- Collects the return oil of five hydraulic motors across the deck of an underwater cart and sends it to one large hose.
- Datum: the cart's centre line, with y to the left; the pipe lies level along y.
- Held in two standard clamps for 27 mm pipe, each 30 mm wide, at y = −194 and 178.
- Three hose nipples point up, at y = −280, −28 and 243; one points aft, at y = 146. All are welded in by 13.8 mm spigots.
- The outlet fitting is welded on at y = 285. The other end is closed.
- Flow up to 96 L/min. Normally at low pressure, but 140 bar if the return coupler isn't connected.
- Sea water outside. 10 a year.

A forgotten coupler sets the strength here, not the normal return pressure. The clamps fix 27 mm outside; a 3 mm wall leaves a 21 mm bore. At 140 bar the inner wall then sees 57 MPa. Even two and a half times that at a branch hole is 142 MPa, under 316's yield of about 205.

The bore suits the flow too: 96 L/min runs at 4.6 m/s.

So the part is stock 316 tube, sawn to 583 mm and drilled. It runs from the outlet at y = 285 to y = −298, which is 18 mm past the last nipple and leaves room for the cap's weld. The four 14 mm holes go through one wall only and take the spigots with 0.2 mm of play, so the nipples stand in place for welding. Both clamps grip plain pipe between the branches. It is painted after welding.

The part in build123d (millimetres):

```python
"""Return pipe."""

from collections import namedtuple
from build123d import *

PIPE_D = 27
PIPE_BORE = 21
PIPE_HALF = 285
RETURN_TAPS = (-280, 243, -28)
RETURN_END = -298
NIPPLE_SPIGOT = 14
TUBE_Y = 146
DOWN = (0, 0, -1)
Drilling = namedtuple("Drilling", "at along d depth tap thread sink counterbore", defaults=(0, 0, 0, None))


def drilled(holes):
    """What the drills, taps and countersinks take out."""
    for h in holes:
        r = h.d / 2
        mouth = [(r, 0)]
        if h.tap:
            mouth = [(h.tap / 2, 0), (h.tap / 2, h.thread), (r, h.thread)]
        if h.sink:
            mouth = [(h.sink / 2, 0), (r, h.sink / 2 - r)]
        if h.counterbore:
            mouth = [(h.counterbore[0] / 2, 0), (h.counterbore[0] / 2, h.counterbore[1]), (r, h.counterbore[1])]
        with BuildPart(mode=Mode.PRIVATE) as tool:
            revolve(outline_xz([(0, 0), *mouth, (r, h.depth), (0, h.depth + 0.6 * r)]), Axis.Z)
        yield Plane(h.at, z_dir=h.along).location * tool.part


def outline_xz(points):
    return Face(Wire.make_polygon([(r, 0, z) for r, z in points]))


def pipe_holes(taps, side_y, side_d, side):
    """Holes in a cross pipe that lies along y: three from above, and one toward +x or -x."""
    return [Drilling((0, y, PIPE_D / 2), DOWN, NIPPLE_SPIGOT, 8) for y in taps] + [Drilling((side * PIPE_D / 2, side_y, 0), (-side, 0, 0), side_d, 8)]


RETURN_HOLES = pipe_holes(RETURN_TAPS, TUBE_Y, NIPPLE_SPIGOT, -1)
start = RETURN_END
end = PIPE_HALF
holes = RETURN_HOLES

with BuildPart() as pipe:
    with BuildSketch(Plane.XZ.offset(-end)):
        Circle(PIPE_D / 2)
        Circle(PIPE_BORE / 2, mode=Mode.SUBTRACT)
    extrude(amount=end - start)
    add(drilled(holes), mode=Mode.SUBTRACT)

result = pipe.part
```
